A servo motor turns a robot's gripper through one gear pair and a reducer. Design the motor's gear.

Its partner has 84 teeth of module 2, 20 degrees, and is 20 wide; the shafts are 110 apart. Measured from the collar on the motor's shaft, the partner's rim lies between 30 and 50 mm. The shaft is 22 across, runs 48 beyond the collar, and has a 6 x 6 x 36 key and an M6 thread in its end.

Torque is 5.7 N m rated and 17 peak, at up to 4,500 rpm, reversing at every cycle. The pair runs in grease, and play in it shows at the gripper. Our shop can hob teeth but can't grind them. One per robot, 120 a year.

Shafts 110 apart and module 2 give 110 teeth in all, so this gear has 26.

The teeth can't be ground after hardening. I therefore take 42CrMo4 bought tempered, grind the seat, and finish-hob the teeth last, with no quench to distort them. That matters at 12 m/s (52 mm x 3.14 x 75 turns a second). At peak the teeth carry 17/0.026 = 650 N.

They are 24 wide and overlap the partner by 2 mm at each end. A 40 mm hub fills the space back to the collar. The whole gear is 52 long, 4 more than the shaft, so a screw and washer at the end clamp the gear and not the shaft. The keyway leaves nearly 10 mm of steel under the teeth.

The model, in build123d:

```python
"""Wrist pinion. z = 0 is its toothed end, under the washer; the collar on the motor's shaft is at z = 52."""

import math
from typing import NamedTuple
from build123d import *

SNUG = 0.01


class Motor(NamedTuple):
    """A servo motor. z = 0 is its flange's face, and the shaft points to -z."""
    square: float
    long: float
    flange_t: float
    spigot: float
    pcd: float
    screw: int
    shaft: float
    shaft_long: float
    collar: float
    key: tuple  # wide, high, long
    end_screw: int
    o_ring: float


class GearPair(NamedTuple):
    """A motor's pinion and the centre gear on a hollow reducer's input sleeve."""
    module: float
    pinion: int
    wheel: int
    wide: float
    sleeve: tuple  # flange, its thickness, its face from the reducer's seat
    screws: tuple
    hub: tuple  # diameter, height of the bearing's seat
    bearing: tuple
    tube: tuple  # outside, inside
    seal: tuple

    @property
    def centres(self):
        return self.module * (self.pinion + self.wheel) / 2

    @property
    def journal(self):
        return self.bearing[0] + SNUG


SMALL = Motor(130, 275, 12, 110, 145, 8, 22, 58, 10, (6, 6, 36), 6, 118)
WRIST_GEARS = GearPair(2, 26, 84, 20, (84, 8, 48), (70, 4, 5), (56, 38), (50, 65, 7), (40, 32), (40, 56, 7))
BACKLASH = 0.12


def polar(r, degrees):
    return r * math.cos(math.radians(degrees)), r * math.sin(math.radians(degrees))


def lathed(*profile):
    """The solid that a closed run of (diameter, z) sweeps about z."""
    with BuildPart() as part:
        with BuildSketch(Plane.XZ):
            Polygon(*[(d / 2, z) for d, z in profile], align=None)
        revolve(axis=Axis.Z)
    return part.part


def stepped(z, *steps, bore=False, edge=0.5):
    """The (diameter, z) run of a shaft or bore from z upward: steps are (diameter, length), and outer edges are chamfered."""
    run, sign = [], 1 if bore else -1
    for k, (d, long) in enumerate(steps):
        free = [not 0 <= n < len(steps) or sign * (steps[n][0] - d) > 2 * edge for n in (k - 1, k + 1)]
        run += [(d + 2 * sign * edge, z), (d, z + edge)] if free[0] else [(d, z)]
        z += long
        run += [(d, z - edge), (d + 2 * sign * edge, z)] if free[1] else [(d, z)]
    return run


class Turned(NamedTuple):
    outside: list
    inside: list = []

    def solid(self):
        return lathed(*self.outside, *(self.inside[::-1] or [(0, self.outside[-1][1]), (0, self.outside[0][1])]))


def block(x0, x1, y0, y1, z0, z1):
    return Solid.make_box(x1 - x0, y1 - y0, z1 - z0, Plane((x0, y0, z0)))


def toothed(module, teeth, z0, z1):
    """A spur gear with 20 degree involute teeth, one of them on +x."""
    pitch = module * teeth / 2
    base, tip, root = pitch * math.cos(math.radians(20)), pitch + module, pitch - 1.25 * module
    def half(r):
        roll = math.acos(min(base / r, 1))
        return math.degrees((math.pi * module / 2 - BACKLASH) / (2 * pitch) + math.tan(math.radians(20)) - math.radians(20) - math.tan(roll) + roll)
    radii = [max(base, root) + (tip - max(base, root)) * (k / 4) ** 1.5 for k in range(5)]
    edges = []
    for k in range(teeth):
        mid, step = 360 * k / teeth, 360 / teeth
        rise, fall = ([polar(r, mid + side * half(r)) for r in radii[::-side]] for side in (-1, 1))
        gap = [polar(root, mid + half(radii[0])), polar(root, mid + step / 2), polar(root, mid + step - half(radii[0]))]
        edges += [Edge.make_spline(rise), Edge.make_three_point_arc(rise[-1], polar(tip, mid), fall[0]), Edge.make_spline(fall), Edge.make_three_point_arc(*gap)]
        if base > root:
            edges += [Edge.make_line(fall[-1], gap[0]), Edge.make_line(gap[-1], polar(base, mid + step - half(base)))]
    return Solid.extrude(Pos(0, 0, z0) * Face(Wire(edges)), (0, 0, z1 - z0))


def pinion_long(motor):
    return motor.shaft_long - motor.collar + 4


def pinion_blank(pair, motor):
    tip, wide, hub, long = pair.module * (pair.pinion + 2), pair.wide + 4, motor.shaft + 18, pinion_long(motor)
    return Turned([(tip, 0), (tip, wide), (hub, wide), (hub, long - 1), (hub - 2, long)], stepped(0, (motor.shaft, long), bore=True))


def keyway_to(motor):
    return motor.shaft / 2 + motor.key[1] * 0.4 + 0.3  # 2.7 deep in the hub: DIN 6885 has 2.8, and the key stands 2.5 out of the shaft


pair = WRIST_GEARS
motor = SMALL

blank, wide = pinion_blank(pair, motor), motor.key[0]
with BuildPart() as part:
    add(toothed(pair.module, pair.pinion, 0, pair.wide + 4))
    add(blank.solid() & block(-50, 50, -50, 50, pair.wide + 4, 200))
    add(lathed(*blank.inside, (0, pinion_long(motor)), (0, 0)), mode=Mode.SUBTRACT)
    add(block(0, keyway_to(motor), -wide / 2, wide / 2, 0, pinion_long(motor)), mode=Mode.SUBTRACT)

result = part.part
```
